Body and load deck of a low vehicle, 200 a year. Datum: floor under its middle; front -y, left +x, z up.

- Fits over a pan 445 x 595 mm, walls z 25 to 55, with arches over the drive wheels up to z 163; M5 threads in its rear wall at x ±100, z 41. Removable from above.
- Deck: 60 kg on welded cross ribs, tops at z 183.5; M6 rack screws at x ±175, y ±212.
- Bumper stops against the front at y -300; its 8 mm pins stay in place, x ±102, z 45.
- Front: M14 sensors at x ±64 and ±192, lights 70 x 14 mm at x ±128, all z 120; laser view 30 mm wide, z 50 to 127.
- Three 22 mm controls, usable with a rack on deck; beside them a sounder behind a 3 mm hole.
- Right side: contact pad 84 x 48 mm at y 207, z 104, its block held by four M3 screws, 70 mm apart along y and 60 mm in height; M12 sensor at y 185, z 150.
- Rear, z 150: M12 socket, M16 radio, 22 mm key switch at x 60, 0, -60.

All these openings lie in flat faces, so I cut them by laser in one blank of 1.5 mm DC01 and fold it into a box, with no tool to pay for. The corners are welded and ground, the ribs welded in, and the whole is powder-coated.

The box is 450 x 600 mm outside, which leaves 1 mm round the pan. The deck is at z 185, directly on the ribs. Between front and deck runs a slope 50 mm high and 40 mm deep. The three controls sit there, ahead of the deck and tilted up to the user.

Two hooks, 30 mm wide, reach back under the pan's front edge, so screws are needed only at the rear. Their holes are 6.6 mm for M5, to take up the scatter of two weldments. The slots for the bumper's pins are 10 mm wide and open at the lower edge, so the cover comes down over pins that are already in place.

The model, in build123d:

```python
"""Cover."""

import math
from build123d import *

SKIN = 1.5  # covers, small steel brackets
SEAM = 0.2  # between two walls at a folded corner
CLEARANCE = {3: 3.4, 4: 4.5, 5: 5.5, 6: 6.6}
SIDES = (1, -1)  # left, right
WIDTH, LENGTH = 450, 600
FLOOR_GAP, KNEE, DECK = 25, 135, 185  # heights of the lower edge, the foot of the slope and the deck
SLOPE_RUN = 40
FRONT = -LENGTH / 2
SLOPE = math.atan2(DECK - KNEE, SLOPE_RUN)
SLOPE_L = math.hypot(DECK - KNEE, SLOPE_RUN)
RACK_X, RACK_Y, RACK_HOLE = 175, 212, 7  # four M6 for a rack
SONAR_Z = 120
SONAR_PITCH = 128
SONAR_XS = [SONAR_PITCH * (k - 1.5) for k in range(4)]
SONAR_THREAD = 14
LIGHT_L, LIGHT_H = 70, 14
SLOT_W, SLOT_LOW, SLOT_TOP = 30, 50, 127
BUTTON_PITCH = 68
BUTTON_XS = {"start": -2 * BUTTON_PITCH, "stop": -BUTTON_PITCH, "selector": 0}
BUTTON_HOLE, NOTCH_W, NOTCH_R = 22.3, 3.2, 12.95  # IEC 60947-5-1 panel hole D22
SOUNDER_X, SOUNDER_UP, SOUNDER_HOLE = 184, 22, 3
REAR_Z, REAR_PITCH, SOCKET_THREAD, RADIO_THREAD = 150, 60, 12, 16  # hand charger's socket, radio and brake release in the rear wall
HOOK_X, HOOK_W, HOOK_REACH = 150, 30, 11  # two hooks catch under the pan's front
COVER_SCREW_X = 100
COVER_SCREW_Z = 41
PLAY = 0.2  # a side, round a boss in a laser-cut window
DOCK_Y = 207
DOCK_Z = 104
PAD_L, PAD_H, PAD_R = 84, 48, 5
BLOCK_SCREWS = (70, 60)
HEAD_SENSOR_AT = (22, 46)  # ahead of the contacts' middle and above it, a sensor looks at the face of the charger's head
BUMPER_Z = 45
PIN_X, PIN_SLOT = 102, 10
DOCK_SENSOR_THREAD = 12
X, Y, Z = Vector(1, 0, 0), Vector(0, 1, 0), Vector(0, 0, 1)


def at(origin, z=Z, x=None):
    """A place with its own z, and its own x if that matters."""
    return Plane(origin, x_dir=x, z_dir=z).location


def grid(a, b):
    """Four points a by b apart."""
    return [(i * a / 2, j * b / 2) for i in SIDES for j in SIDES]


def folded(corners, t):
    """The section of a folded sheet: one face runs through the corners, and the metal lies on its right."""
    line = [Vector(p) for p in corners]
    ways = [(b - a).normalized() for a, b in zip(line, line[1:])]
    sides = [(a.cross(Z), b.cross(Z)) for a, b in zip(ways[:1] + ways, ways + ways[-1:])]
    back = [p + (a + b) * (t / (1 + a.dot(b))) for p, (a, b) in zip(line, sides)]
    with BuildSketch() as section:
        Polygon(*back, *line[::-1], align=None)
        for p, q, a, b in zip(line[1:], back[1:], ways, ways[1:]):
            outer, inner = (p, q) if a.cross(b).Z < 0 else (q, p)
            fillet(section.vertices().sort_by_distance(inner)[0], t)
            fillet(section.vertices().sort_by_distance(outer)[0], 2 * t)
    return section.sketch


def channel(width, height, t):
    """The section of a U that stands on its back; a negative height hangs its legs down."""
    corners = [(width / 2, height), (width / 2, 0), (-width / 2, 0), (-width / 2, height)]
    return folded(corners if height > 0 else corners[::-1], t)


FRONT_FACE = Plane((0, FRONT, 0), X, -Y)
SLOPE_FACE = Plane((0, FRONT, KNEE), X, (0, -math.sin(SLOPE), math.cos(SLOPE)))
CONTACT_FACE = Plane((-WIDTH / 2, DOCK_Y, DOCK_Z), -Y, -X)
SOCKET_FACE, RADIO_FACE, RELEASE_FACE = (Plane((k * REAR_PITCH, -FRONT, REAR_Z), X, Y) for k in (1, 0, -1))
COVER_SCREWS = [at((s * COVER_SCREW_X, -FRONT, COVER_SCREW_Z), Y) for s in SIDES]

# One blank, folded into a box. Its corners are TIG welded and ground flush, and are drawn as the open seams before welding
bend = 2 * SKIN
crest = FRONT + SLOPE_RUN
setback = bend * math.tan(SLOPE / 2)
face = [(FRONT, FLOOR_GAP), (FRONT, KNEE), (crest, DECK), (-FRONT, DECK), (-FRONT, FLOOR_GAP)]
inset = SKIN + SEAM
under = DECK - bend - 1  # the side's corner relief
with BuildPart() as cover:
    extrude(Plane.YZ.offset(-WIDTH / 2) * folded([*face[:2], (crest - setback * math.cos(SLOPE), DECK - setback * math.sin(SLOPE))], SKIN), WIDTH, X)
    extrude(Plane.YZ.offset(bend - WIDTH / 2) * folded(face, SKIN), WIDTH - 2 * bend, X)
    extrude(Plane.YZ.offset(-WIDTH / 2) * folded([(-FRONT, DECK - bend), face[-1]], SKIN), WIDTH, X)
    extrude(Plane((0, -FRONT - bend, DECK), X, -Y) * channel(WIDTH, FLOOR_GAP - DECK, SKIN), -FRONT - bend - crest - setback)
    with BuildSketch(Plane.YZ.offset(WIDTH / 2 - SKIN), Plane.YZ.offset(-WIDTH / 2)):  # the sides run on under the slope
        Polygon((FRONT + inset, FLOOR_GAP), (-FRONT - inset, FLOOR_GAP), (-FRONT - inset, DECK - bend), (crest + setback, DECK - bend), (crest + setback, under),
                (crest + inset / math.sin(SLOPE) - (DECK - under) / math.tan(SLOPE), under), (FRONT + inset, KNEE - inset * math.tan(math.pi / 4 - SLOPE / 2)), align=None)
    extrude(amount=SKIN)
    hook = folded([(FRONT + HOOK_REACH, FLOOR_GAP - bend), (FRONT, FLOOR_GAP - bend), (FRONT, FLOOR_GAP + bend)], SKIN)
    for s in SIDES:
        extrude(Plane.YZ.offset(s * HOOK_X) * hook, HOOK_W / 2, both=True)
    with BuildSketch(FRONT_FACE):
        with Locations(*[(x, SONAR_Z) for x in SONAR_XS]):
            Circle(SONAR_THREAD / 2 + 0.15)
        with Locations(*[(s * SONAR_PITCH, SONAR_Z) for s in SIDES]):
            SlotOverall(LIGHT_L, LIGHT_H)
        for x, wide, round_z, square_z in [(0, SLOT_W, SLOT_LOW + SLOT_W / 2, SLOT_TOP), *[(s * PIN_X, PIN_SLOT, BUMPER_Z, FLOOR_GAP) for s in SIDES]]:
            with Locations((x, round_z)):
                Circle(wide / 2)
            with Locations((x, (round_z + square_z) / 2)):
                Rectangle(wide, abs(square_z - round_z))
    extrude(amount=-SKIN, mode=Mode.SUBTRACT)
    with BuildSketch(SLOPE_FACE):
        with Locations(*[(x, SLOPE_L / 2) for x in BUTTON_XS.values()]):
            Circle(BUTTON_HOLE / 2)
            Rectangle(NOTCH_R, NOTCH_W, align=(Align.MIN, Align.CENTER))
        with Locations((SOUNDER_X, SOUNDER_UP)):
            Circle(SOUNDER_HOLE / 2)
    extrude(amount=-SKIN, mode=Mode.SUBTRACT)
    with Locations(*[(x, y, DECK) for x, y in grid(2 * RACK_X, 2 * RACK_Y)]):
        Hole(RACK_HOLE / 2, bend)
    with BuildSketch(CONTACT_FACE):
        RectangleRounded(PAD_L + 2 * PLAY, PAD_H + 2 * PLAY, PAD_R + PLAY)
        with Locations(HEAD_SENSOR_AT):
            Circle(DOCK_SENSOR_THREAD / 2 + 0.15)
    extrude(amount=-SKIN, mode=Mode.SUBTRACT)
    with Locations(CONTACT_FACE), GridLocations(*BLOCK_SCREWS, 2, 2):
        Hole(CLEARANCE[3] / 2, bend)
    with BuildSketch(SOCKET_FACE):
        Circle(SOCKET_THREAD / 2 + 0.15)
    with BuildSketch(RADIO_FACE):
        Circle(RADIO_THREAD / 2 + 0.15)
    with BuildSketch(RELEASE_FACE):
        Circle(BUTTON_HOLE / 2)
        Rectangle(NOTCH_R, NOTCH_W, align=(Align.MIN, Align.CENTER))
    extrude(amount=-SKIN, mode=Mode.SUBTRACT)
    with Locations(*COVER_SCREWS):  # wide for their M5, to take up the weldments' scatter
        Hole(CLEARANCE[6] / 2, bend)

result = cover.part
```
